- Right-hand side beam of a quadcopter's frame, between bottom plate (z 19) and arms (z 28). 3,000 a year.
- Datum: plan centre, floor, nose −y; x is given as distance to the right, mm.
- M2 bolts pass at (33.4,−70.8), (33.4,−89.3), (30,42), (29.2,−95).
- M2 screws also pass at (22.5,60.5), (25.3,−83.3), (23.4,−49), (22.2,27), where the arms have 4.1 holes for location.
- Plate has a 2.9 hole at (23.4,−93) and a slot at (24.6,36).
- Arm screw ends at (40,29.6).
- Legs 9.2 wide enter at y −61.9 and 52.8.
- Battery: 34 wide, front at y −47, behind 2 mm foam; strap 12 wide at y −20, lifted by a finger. There the side is open above the beam, up to the deck at z 44.9.
- Lamp screws: front y −100, x 21.6 and 32.8, z 23.2; rear y 65.5, x 26.8, z 23.6. Fairing screw: x 24, y 13.6, z 22.4.
- Leads of motor controllers and lamps, up to 1.6 thick, pass close under the arms, between z 24 and 28: through the outer side at y −80.3, 37.4 and 60.8, the front at x 25.3 and the rear at x 30.
- No arm lies over the beam between y −40.3 and 23.5.
- Worst load at the strap, over both rails: 1.2 N m of bending and 29 N of shear, in a landing.

So many seats in one beam call for a moulding, and 3,000 a year pays for the tool. PA6-GF30 gives stiffness under clamped bolts.

A spine, mostly 2.6 mm thick, runs along the bay at x = 18.2, leaving 1.2 mm beside the pack. Ribbed boxes grow from it where bolts pass, with 1.3 mm floors. They open upward and have 0.5° draft. The gaps between them are 9.6 mm long and take the legs.

Hollow dowels, 4 mm across and 1.3 mm high, surround the four screws that locate the arms. Two 2.8 mm pegs enter the plate. A hollow buttress rises to z = 36 to stop the battery.

At the strap the underside arches up to z = 24.4, which saves 0.6 g. The 5.4 mm beneath it is too low for a finger; that goes in over the beam, where 15 mm is open below the deck. The arch is the weakest section, about 11 mm². Paired with the plate 9 mm below, it carries 67 N, or 6 MPa; shear adds up to 19 MPa. Between the arms a crest rises to 29.8 to give it depth.

The model, in build123d:

```python
"""Right rail. It is drawn on the left side, at +x, and mirrored at the end to the right, at -x."""

import math
from functools import cache
from build123d import *

PLATE_Z, PLATE_T = 17, 2
RAIL_Z = PLATE_Z + PLATE_T
ARM_Z = 28
WALL, DRAFT = 1.3, 1
M2_CLEAR = 2.2
M2_PILOT = 1.6
BOSS_D = 4.6
DOWEL_D = 4
DOWEL_H = 1.3
PEG_D = 2.8
RAIL_PEGS = [(23.4, -93), (24.6, 36)]
CUTTER_R = 1.3  # inside corners of routed plates
FRONT_ARM = [(20, -40.3, 1), (26, -40.3, 3), (41, -70, CUTTER_R), (70, -70, 30)]
REAR_ARM = [(18.4, 23.5, 1), (40, 23.5, 2), (67.6, 44.9, 60)]
ROOT_BOLTS, EAR_BOLT = [(33.4, -70.8), (33.4, -89.3), (30, 42)], (40, 29.6)
FOOT_BOLT, TAIL_BOLT = (29.2, -95), (22.5, 60.5)
POD_SCREWS, WALL_SCREW = [(25.3, -83.3), (23.4, -49)], (22.2, 27)
FRONT_ESC = (71.5, -80.3, 0)
STRAP_Y = -20
STRAP_W = 12
STRAP_RECESS = 0.5
RAIL_IN, RAIL_FRONT, RAIL_REAR, RAIL_CREST = 18.2, -100, 65.5, 29.8  # the bay keeps this half width to its mouth, for packs to 35 wide
PACK_FRONT = -47
PAD = (8, 15, 2)
STOP_Y, STOP_TOP, STOP_WALL = PACK_FRONT - PAD[2], 36, 1.5  # each rail's buttress before the pack
STOP = [(8.8, STOP_Y), (RAIL_IN + 0.4, STOP_Y), (RAIL_IN + 0.4, STOP_Y - 13), (8.8, STOP_Y - 2)]
RAIL_SPINE = [(RAIL_IN, -72), (20.8, -72), (20.8, 0), (RAIL_IN + 5.8, 4), (RAIL_IN + 5.8, 26), (20.8, 26), (20.8, 62), (RAIL_IN, 62)]
RAIL_BOXES = [[(RAIL_IN, RAIL_FRONT), (36.2, RAIL_FRONT), (36.2, -66.7), (RAIL_IN, -66.7)],
              [(RAIL_IN, -57.1), (30, -57.1), (23.4, -42), (RAIL_IN, -38)],
              [(RAIL_IN, 24), (25.6, 24), (32, 28.6), (35.6, 35), (33, 44.6), (30.8, 48), (RAIL_IN, 48)],
              [(RAIL_IN, 57.6), (32, 57.6), (32, RAIL_REAR), (RAIL_IN, RAIL_REAR)]]
RAIL_EAR, EAR_T, EAR_BOSS = [(31.2, 28.6), (40.6, 26.8), (43, 29), (41.6, 32.4), (34, 33.4)], 2, 5.2
STRAP_WAY = [(RAIL_IN - 1, STRAP_Y - STRAP_W), *[(RAIL_IN + STRAP_RECESS, STRAP_Y + s * (STRAP_W / 2 + 0.5)) for s in (-1, 1)], (RAIL_IN - 1, STRAP_Y + STRAP_W)]
RAIL_ARCH = [(-39, RAIL_Z), (-31.5, 24.4), (-6.3, 24.4), (1.5, RAIL_Z)]
FAIRING_SCREW = (13.6, 22.4)
TAIL_R = 8.6
HEAD_LAMP, TAIL_LAMP = (27.2, 20), (RAIL_IN + TAIL_R, 23.6)  # x, z
HEAD_SCREW = (5.6, 3.2)
HEAD_WAY = (-1.9, 5.6)
SIDES = (1, -1)
UP = (0, 0, 1)
DOWN = (0, 0, -1)


def profile(points):
    """A face through (x, y) corners; a third number rounds its corner."""
    turn = sum(a[0] * b[1] - b[0] * a[1] for a, b in zip(points, [*points[1:], points[0]]))
    face = Face(Wire.make_polygon([p[:2] for p in (points if turn > 0 else points[::-1])]))
    for x, y, *radius in points:
        if radius:
            face = face.fillet_2d(radius[0], [face.vertices().sort_by_distance((x, y, 0))[0]])
    return face


def rectangle(x0, x1, y0, y1):
    return [(x0, y0), (x1, y0), (x1, y1), (x0, y1)]


def inset(points, by):
    """The outline moved inward, with mitred corners."""
    corners = [Vector(*p[:2]) for p in points]
    hand = math.copysign(1, sum(a.cross(b).Z for a, b in zip(corners, [*corners[1:], corners[0]])))
    moved = []
    for k, corner in enumerate(corners):
        a, b = (Vector(0, 0, hand).cross(v.normalized()) for v in (corner - corners[k - 1], corners[(k + 1) % len(corners)] - corner))
        moved.append(tuple(corner + (a + b) * (by / (1 + a.dot(b))))[:2])
    return moved


def drafted(points, z0, z1, draft=DRAFT, on=Plane.XY):
    """A prism that narrows from z0 to z1 by its draft; a third number rounds its corner."""
    narrow = [(*q, *p[2:]) for p, q in zip(points, inset(points, abs(z1 - z0) * math.tan(math.radians(draft))))]
    return Solid.make_loft([on.offset(z) * profile(outline).outer_wire() for outline, z in ((points, z0), (narrow, z1))], ruled=True)


def boss(at, z0, z1, d=BOSS_D):
    """A round boss that narrows from z0 to z1."""
    height = abs(z1 - z0)
    return Solid.make_cone(d / 2, d / 2 - height * math.tan(math.radians(DRAFT / 2)), height, Plane((*at, z0), z_dir=(0, 0, z1 - z0)))


def dowel(at, z0, z1, d=DOWEL_D):
    """A locating pin from z0 to z1, with a lead-in at its tip."""
    height = abs(z1 - z0)
    return Plane((*at, z0), z_dir=(0, 0, z1 - z0)) * turned([(0, 0), (d / 2, 0), (d / 2, height - 0.5), (d / 2 - 0.15, height), (0, height)])


def cored(mouth, way, d, depth):
    """A moulded hole, which narrows from its mouth to d."""
    return Solid.make_cone(d / 2 + depth * math.tan(math.radians(0.6 * DRAFT)), d / 2, depth, Plane(mouth, z_dir=way))


def turned(points):
    """A solid of revolution about z through (radius, height) corners."""
    return Solid.revolve(Plane.XZ * profile(points), 360, Axis.Z)


DOWELS = [TAIL_BOLT, *POD_SCREWS, WALL_SCREW]
FRAME_HOLES = [*ROOT_BOLTS, FOOT_BOLT, *DOWELS]


def rail_pilots():
    """Pilot holes for the lamps and the fairing: mouth, direction, depth."""
    return [*[((HEAD_LAMP[0] + s * HEAD_SCREW[0], RAIL_FRONT, HEAD_LAMP[1] + HEAD_SCREW[1]), (0, 1, 0), 4.6) for s in SIDES],
            ((TAIL_LAMP[0], RAIL_REAR, TAIL_LAMP[1]), (0, -1, 0), 4.6), ((RAIL_SPINE[3][0], *FAIRING_SCREW), (-1, 0, 0), 4.6)]


def rail_bores():
    """The frame screws' holes: those through dowels are widest at the bottom, the others at the top."""
    return [cored((*at, RAIL_Z), UP, M2_CLEAR, ARM_Z + DOWEL_H - RAIL_Z) if at in DOWELS else cored((*at, ARM_Z), DOWN, M2_CLEAR, ARM_Z - RAIL_Z)
            for at in FRAME_HOLES]


def battery_stop():
    """A hollow buttress that stands on the bottom plate."""
    with BuildPart() as stop:
        add(drafted(STOP, RAIL_Z, STOP_TOP, DRAFT / 2))
        with BuildSketch(Plane.YZ):
            add(profile([(STOP_Y - 2, STOP_TOP), (STOP_Y - 8, ARM_Z), (STOP_Y - 14, ARM_Z), (STOP_Y - 14, STOP_TOP)]))
        extrude(amount=RAIL_IN + 1, mode=Mode.SUBTRACT)
        add(drafted([(*p, 0.5) for p in inset(STOP, STOP_WALL)[:3]], STOP_TOP, RAIL_Z + WALL, DRAFT / 2), mode=Mode.SUBTRACT)
    return stop.part


@cache
def make_left_rail():
    """A ribbed beam between bottom plate and arms; the legs' tenons lie in its two gaps."""
    floor, top = RAIL_Z + WALL, ARM_Z
    with BuildPart() as rail:
        for outline in (RAIL_SPINE, *RAIL_BOXES):
            add(drafted(outline, RAIL_Z, top, DRAFT / 2))
        add(drafted(rectangle(RAIL_IN + 0.08, 20.72, FRONT_ARM[0][1] + 0.3, REAR_ARM[0][1] - 0.3), top, RAIL_CREST, 8))
        extrude(Plane.XY.offset(top - EAR_T) * profile(RAIL_EAR), EAR_T)
        rooms = [inset(RAIL_BOXES[0], WALL), inset(RAIL_BOXES[2], WALL), rectangle(29, 30.8, 59, RAIL_REAR - WALL), rectangle(25.2, 27.8, 58.8, 60.1),
                 rectangle(RAIL_IN + WALL, 24, 63.1, RAIL_REAR - 1.1),
                 [(RAIL_IN + WALL, -55.8), (28, -55.8), (26.4, -52.2), (RAIL_IN + WALL, -52.2)],
                 [(RAIL_IN + WALL, -45.8), (23.6, -45.8), (22.3, -42.9), (RAIL_IN + WALL, -40.8)],
                 *[rectangle(RAIL_IN + 2.7, RAIL_IN + 4.4, y0, y1) for y0, y1 in ((4.5, FAIRING_SCREW[0] - 2), (FAIRING_SCREW[0] + 2, 22.7))]]
        for outline in rooms:
            add(drafted(outline, top, floor, DRAFT / 2), mode=Mode.SUBTRACT)
        for at in FRAME_HOLES:
            add(boss(at, RAIL_Z, top, 5))
        add([*[dowel(at, top, top + DOWEL_H) for at in DOWELS], *[dowel(at, RAIL_Z, RAIL_Z - 1.6, PEG_D) for at in RAIL_PEGS], battery_stop()])
        for x0, x1 in ((RAIL_IN + 0.5, HEAD_LAMP[0] - HEAD_SCREW[0] + 1.9), (HEAD_LAMP[0] + HEAD_SCREW[0] - 1.9, 35.5)):
            add(drafted(rectangle(x0, x1, RAIL_FRONT + 0.5, RAIL_FRONT + 5.6), RAIL_Z, top, DRAFT / 2))  # pads for the headlamp's screws
        with BuildSketch(Plane.YZ):
            add(profile(RAIL_ARCH))
        extrude(amount=30, mode=Mode.SUBTRACT)
        add(drafted(STRAP_WAY, RAIL_CREST, RAIL_Z, DRAFT / 2), mode=Mode.SUBTRACT)
        cable_ways = [rectangle(34, 37, FRONT_ESC[1] - 3.6, FRONT_ESC[1] + 3.6), [(33.4, 34.4), (37, 35.4), (35.6, 40.4), (32, 39.4)],
                      rectangle(HEAD_LAMP[0] + HEAD_WAY[0] - 1.3, HEAD_LAMP[0] + HEAD_WAY[0] + 1.3, RAIL_FRONT - 1, RAIL_FRONT + 2),
                      rectangle(29.1, 33, 59.4, 62.2), rectangle(29.1, 30.7, 63, RAIL_REAR + 1)]
        for outline in cable_ways:
            add(drafted(outline, top, top - 4.2, DRAFT), mode=Mode.SUBTRACT)
        add(rail_bores(), mode=Mode.SUBTRACT)
        add(boss(EAR_BOLT, top, top - EAR_BOSS, 4.2))
        add(cored((*EAR_BOLT, top), DOWN, M2_PILOT, EAR_BOSS), mode=Mode.SUBTRACT)
        for mouth, way, depth in rail_pilots():
            add(cored(mouth, way, M2_PILOT, depth), mode=Mode.SUBTRACT)
    return rail.part


piece = make_left_rail()

with BuildPart() as other:
    add(piece)
    mirror(about=Plane.YZ, mode=Mode.REPLACE)

result = other.part
```
